The stem carries a lifting handle and its load below a swivel. Heights are from the top of the handle's plastic roof, which is 3.5 mm thick. 200 a year.

- Pull: up to 3 kN.
- Above: a slip ring with a 12 mm bore starts at 12 mm; two drive lugs, 13.1 mm apart, hang 4 mm below it. A 12 mm bush spans 34 to 42 mm, a thrust bearing 42 to 51 mm, and an M12 castle nut with a 3 mm pin, 62.7 mm up, sits on top.
- Below: a load cell's M12 thread begins at −69 mm. A jam nut locks it with 30 N m, and a 3 mm pin crosses it at −77.5 mm. The pin must fit wherever the threads start.
- The roof is held down onto the stem by three M3 screws on a 26 mm circle, put in from above; a cable passes 13 mm off the axis, on the right as seen from the front, midway between two of the screws.
- The roof is lowered over the stem with a switch fitted, which ends 15 mm in front of the axis.

One failed section drops the load, so the stem is a single piece, turned from quenched and tempered 42CrMo4 with no welds. It is 153 mm long.

The smallest plain section is the 9.4 mm thread relief: 3 kN / 69 mm² = 43 MPa. At the lower cross hole about 32 mm² remains, or 94 MPa from the pull. The jam nut's 30 N m stretches this thread with a further 30 / (0.2 × 0.012) = 12.5 kN. If all of that reached the hole, it would see 15.5 kN / 32 mm² = 484 MPa, still under the steel's yield of 750 MPa. Radii of 1 mm soften the relief's corners.

That hole is 4.5 mm for a 3 mm pin. Half a turn of M12 moves it 0.9 mm, and the 1.5 mm of play absorbs that, so the pin always goes in.

A 38.1 mm flange, 5 mm thick, lies under the roof and takes its M3 screws and a 6 mm cable hole. Two flats, 29 mm apart, let it pass the switch. On the 16 mm shank above the roof, flats 13 mm apart drive the slip ring's lugs and also take a spanner.

The part in FreeCAD (millimetres):

```python
"""Swivel stem."""

import math
import FreeCAD as App
import Part
from FreeCAD import Vector

CENTRE_DEEP = 4
SWIVEL_Z = 2081
RING_ROOM_L = 22
SWIVEL_FLOOR = 8
PORT_ANGLE = 120
THRUST_H = 9
STEM_D, STEM_TOP, STEM_SHANK, STEM_FLANGE, STEM_FLANGE_T, STEM_CIRCLE, STEM_WAY_R, STEM_WAY = 12, 2138, 16, 38.1, 5, 26, 13, 6
FLANGE_FLATS = 29
STEM_FLATS = 13
STUD_IN = 15
JAM_ROOM = 13
LOAD_PIN = 3
LOAD_PIN_WAY = 4.5
LOAD_PIN_IN = 8.5
STEM_PIN_UP = 11.7
RELIEF_D, RELIEF_L, RELIEF_R = 9.4, 3, 1  # DIN 76
NECK_Z = 2069
BAND_TOP = 2000
SHELL_WALL = 3.5
CELL_L = 38
CELL_Z = BAND_TOP - CELL_L


def centre_hole(z, out):
    """The 60 degree seat for the lathe's centre, in the end at z that faces out (1 up, -1 down)."""
    return Part.makeCone(0, CENTRE_DEEP * math.tan(math.radians(30)), CENTRE_DEEP,
                         Vector(0, 0, z - out * CENTRE_DEEP), Vector(0, 0, out))


def flats(across, low, high):
    """Two spanner flats between two heights; they face along y."""
    return [Part.makeBox(2 * across, across, high - low, Vector(-across, y, low))
            for y in (-1.5 * across, across / 2)]


def cross_hole(d, z, angle=90):
    """A hole right through the axis, at a height."""
    along = Vector(*polar(1, angle), 0)
    return Part.makeCylinder(d / 2, 2 * STEM_D, Vector(0, 0, z) - along * STEM_D, along)


def polar(r, degrees):
    return r * math.cos(math.radians(degrees)), r * math.sin(math.radians(degrees))


def around(diameter, count, start=0):
    return [polar(diameter / 2, start + 360 * k / count) for k in range(count)]


STEM_SCREWS = around(STEM_CIRCLE, 3, 60)
BEARING_SEAT = RING_ROOM_L + SWIVEL_FLOOR  # over the swivel body's lower end
STEM_NUT_Z = SWIVEL_Z + BEARING_SEAT + THRUST_H
STEM_PIN_Z, STEM_PIN_ANGLE = STEM_NUT_Z + STEM_PIN_UP, PORT_ANGLE - 90
CELL_PINS = (BAND_TOP - LOAD_PIN_IN, CELL_Z + LOAD_PIN_IN)


def relief_corners(solid):
    """The round edges at the roots of the thread reliefs."""
    return [e for e in solid.Edges if isinstance(e.Curve, Part.Circle) and abs(e.Curve.Radius - RELIEF_D / 2) < 0.01]


r, neck, top, low = STEM_D / 2, RELIEF_D / 2, STEM_TOP - NECK_Z, BAND_TOP + JAM_ROOM - NECK_Z  # M12 at both ends
shank, under, shoulder, end = STEM_SHANK / 2, -SHELL_WALL - STEM_FLANGE_T, SWIVEL_Z - NECK_Z, BAND_TOP - STUD_IN - NECK_Z

half = [(0, end), (r - 1.2, end), (r, end + 1.2), (r, low - RELIEF_L), (neck, low - RELIEF_L), (neck, low), (shank, low), (shank, under), (STEM_FLANGE / 2, under), (STEM_FLANGE / 2, -SHELL_WALL),
        (shank, -SHELL_WALL), (shank, shoulder), (r, shoulder), (r, top - 1.2), (r - 1.2, top), (0, top), (0, end)]
profile = Part.Face(Part.makePolygon([Vector(x, 0, z) for x, z in half]))
stem = profile.revolve(Vector(0, 0, 0), Vector(0, 0, 1), 360)
stem = stem.makeFillet(RELIEF_R, relief_corners(stem))

cuts = [centre_hole(top, 1), centre_hole(end, -1)]
for x, y in STEM_SCREWS:
    cuts.append(Part.makeCylinder(3 / 2, STEM_FLANGE_T + 2, Vector(x, y, under - 1)))  # M3
cuts.append(Part.makeCylinder(STEM_WAY / 2, STEM_FLANGE_T + 2, Vector(STEM_WAY_R, 0, under - 1)))
cuts += flats(FLANGE_FLATS, under, -SHELL_WALL)
cuts += flats(STEM_FLATS, 0, shoulder)
cuts.append(cross_hole(LOAD_PIN, STEM_PIN_Z - NECK_Z, STEM_PIN_ANGLE))
cuts.append(cross_hole(LOAD_PIN_WAY, CELL_PINS[0] - NECK_Z))

result = stem.cut(cuts).removeSplitter()
Part.show(result)
```
